A pair of upright walls, 27 mm apart, carries the camera and antenna of a racing quadcopter; one shape should serve left and right. Datum: craft centre, x rearward, y up from the lower deck. The deck has slots 3.6 × 2.2 mm, 2 mm deep, at x = ±26.3 mm; the top plate, 30 mm up, has the same at ±24.2 mm. The 14 g camera pivots on an M2 screw at (-34.2, 19). Its lug, 1.9 mm wide, runs at 4.6 mm radius between 195° and 270° from +x, and must be stopped at both ends. A 2 mm antenna plate enters by a 7 mm tab at (30.5, 24), its normal 23° above +x. Circuit boards cross the wall between x = ±19.5 mm, on screws at x = ±15.25 mm that end 26.1 mm up. Cost matters at 6,000 a year.

The wall is a flat bracket with light loads, so I rout it from 2 mm phenolic laminate; a cheap sheet and no tooling suit the price.

Tabs 3.4 mm wide hold it in deck and top plate, with bevelled ends to find the slots and drilled reliefs at their roots so the shoulders seat. A window 42 mm wide clears the boards by 1.5 mm at each end. It rises to 26.9 mm over the screw ends, and drops to 23.2 mm between them, where the bridge can be deeper.

The camera gets a 2.2 mm pivot hole and a 2.2 mm arc slot of 75°, whose ends stop the lug. The antenna plate's slot is 2.1 × 7.1 mm, leaving 0.05 mm a side for adhesive. The shape has no handed feature, so it fits on either side.

The part in build123d (millimetres):

```python
"""Side plate."""

import itertools
import math
from build123d import *

ARM_T, PLATE_T = 5, 2
M2_CLEAR = 2.2
LEAD_IN = 0.3  # on the ends of the tabs
GRIP_T = 3
TAB = 3.4
TAB_X = 26.3
TOP_TAB_X = 24.2  # set in, so that the top plate keeps 1 mm of laminate between these slots and its countersunk screw holes, and to its edge
RELIEF, RELIEF_IN = 1, 0.25  # drilled corners let square tabs into routed slots
STANDOFF_H = 30
Z_BOTTOM = GRIP_T
Z_ARM = Z_BOTTOM + PLATE_T
Z_CLAMP = Z_ARM + ARM_T
Z_DECK = Z_CLAMP + PLATE_T
SIDE_NOSE = [(-32.3, STANDOFF_H, 0), (-41.8, 22, 4), (-39.6, 11.5, 25), (-31, 0, 0)]
SIDE_TAIL = [(32, 0, 0), (36.2, 7.5, 20), (40.2, 17, 5), (33, STANDOFF_H, 0)]
WINDOW = [(21, 0, 0), (21, 26.9, 2.5), (12.2, 26.9, 2), (10.5, 23.2, 2)]  # rises over the ends of the board screws
TILT_SLOT_R, TILT_SLOT_W, TILT_SLOT_FROM, TILT_SLOT_ARC = 4.6, 2.2, 195, 75
ROTORS = [(1, 1, -1, -8), (-1, 1, 1, 35), (1, -1, 1, 63), (-1, -1, -1, -69)]  # side in x, side in y, hand (1 anticlockwise), angle
PIVOT_X = -34.2
PIVOT_Z = Z_DECK + 19
ANTENNA_AT, ANTENNA_ANGLE = (30.5, Z_DECK + 24), 23
ANTENNA_TAB, ANTENNA_BOND = 7, 0.05  # bonded into the side plates with epoxy
QUARTERS = [(a, b) for a, b, _, _ in ROTORS]


def turned(x, y, angle):
    c, s = math.cos(math.radians(angle)), math.sin(math.radians(angle))
    return x * c - y * s, x * s + y * c


ANTENNA_SLOT = (PLATE_T + 2 * ANTENNA_BOND, ANTENNA_TAB + 2 * ANTENNA_BOND)
SIDE_PIVOT = (PIVOT_X, PIVOT_Z - Z_DECK)
SIDE_ANTENNA = (ANTENNA_AT[0], ANTENNA_AT[1] - Z_DECK)


def both_sides(half):
    """Corners on one side of the x axis, followed by their mirror images."""
    return [*half, *((x, -y, r) for x, y, r in reversed(half) if y)]


def outline(corners):
    with BuildSketch() as sketch:
        area = sum(p[0] * q[1] - q[0] * p[1] for p, q in zip(corners, [*corners[1:], corners[0]]))
        Polygon(*[c[:2] for c in corners][::1 if area > 0 else -1], align=None)
        for x, y, r in corners:
            if r:
                fillet(sketch.vertices().sort_by_distance((x, y, 0))[0], r)
    return sketch.sketch


def relief_corners(w, h):
    return [(a * (w / 2 - RELIEF_IN), b * (h / 2 - RELIEF_IN)) for a, b in QUARTERS]


def tab_slot(w, h):
    with BuildSketch() as slot:
        Rectangle(w, h)
        with Locations(*relief_corners(w, h)):
            Circle(RELIEF / 2)
    return slot.sketch


def bevels(lines, *levels):
    """What the lead-ins take off straight edges (from, to), at each of these heights."""
    side = LEAD_IN * math.sqrt(2)
    with BuildPart() as cut:
        for (p, q), z in itertools.product(lines, levels):
            along = Vector(*q) - Vector(*p)
            with BuildSketch(Plane((*p, z), x_dir=(0, 0, 1), z_dir=along)):
                Rectangle(side, side, rotation=45)
            extrude(amount=along.length)
    return cut.part


def tab(x, y, heading, width=TAB):
    """Corners of a tab with led-in corners, walked anticlockwise; it stands on (x, y) and points along heading."""
    half = [(0, -width / 2), (PLATE_T - LEAD_IN, -width / 2), (PLATE_T, LEAD_IN - width / 2)]
    return [(x + u, y + v, 0) for u, v in (turned(u, v, heading) for u, v, _ in both_sides([(u, v, 0) for u, v in half]))]


def tab_end(x, y, heading, width=TAB):
    return [(x + u, y + v) for u, v in (turned(PLATE_T, side * width / 2, heading) for side in (1, -1))]


SIDE_TABS = [(-TAB_X, 0, -90), (TAB_X, 0, -90), (TOP_TAB_X, STANDOFF_H, 90), (-TOP_TAB_X, STANDOFF_H, 90)]
SIDE_TAB_ENDS = [tab_end(*place) for place in SIDE_TABS]
SIDE_RELIEFS = [(x + side * (TAB / 2 + RELIEF_IN), y + math.copysign(RELIEF_IN, heading)) for x, y, heading in SIDE_TABS for side in (1, -1)]
SIDE_CORNERS = [*SIDE_NOSE, *tab(*SIDE_TABS[0]), *((-x, y, r) for x, y, r in WINDOW), *reversed(WINDOW), *tab(*SIDE_TABS[1]),
                *SIDE_TAIL, *tab(*SIDE_TABS[2]), *tab(*SIDE_TABS[3])]

with BuildPart() as plate:
    with BuildSketch():
        add(outline(SIDE_CORNERS))
        with Locations(*SIDE_RELIEFS):
            Circle(RELIEF / 2, mode=Mode.SUBTRACT)
        with Locations(SIDE_PIVOT):
            Circle(M2_CLEAR / 2, mode=Mode.SUBTRACT)
            SlotArc(Edge.make_circle(TILT_SLOT_R, start_angle=TILT_SLOT_FROM, end_angle=TILT_SLOT_FROM + TILT_SLOT_ARC), TILT_SLOT_W, mode=Mode.SUBTRACT)
        with Locations(Location(SIDE_ANTENNA, ANTENNA_ANGLE)):
            add(tab_slot(*ANTENNA_SLOT), mode=Mode.SUBTRACT)
    extrude(amount=PLATE_T / 2, both=True)
    add(bevels(SIDE_TAB_ENDS, -PLATE_T / 2, PLATE_T / 2), mode=Mode.SUBTRACT)

result = plate.part
```
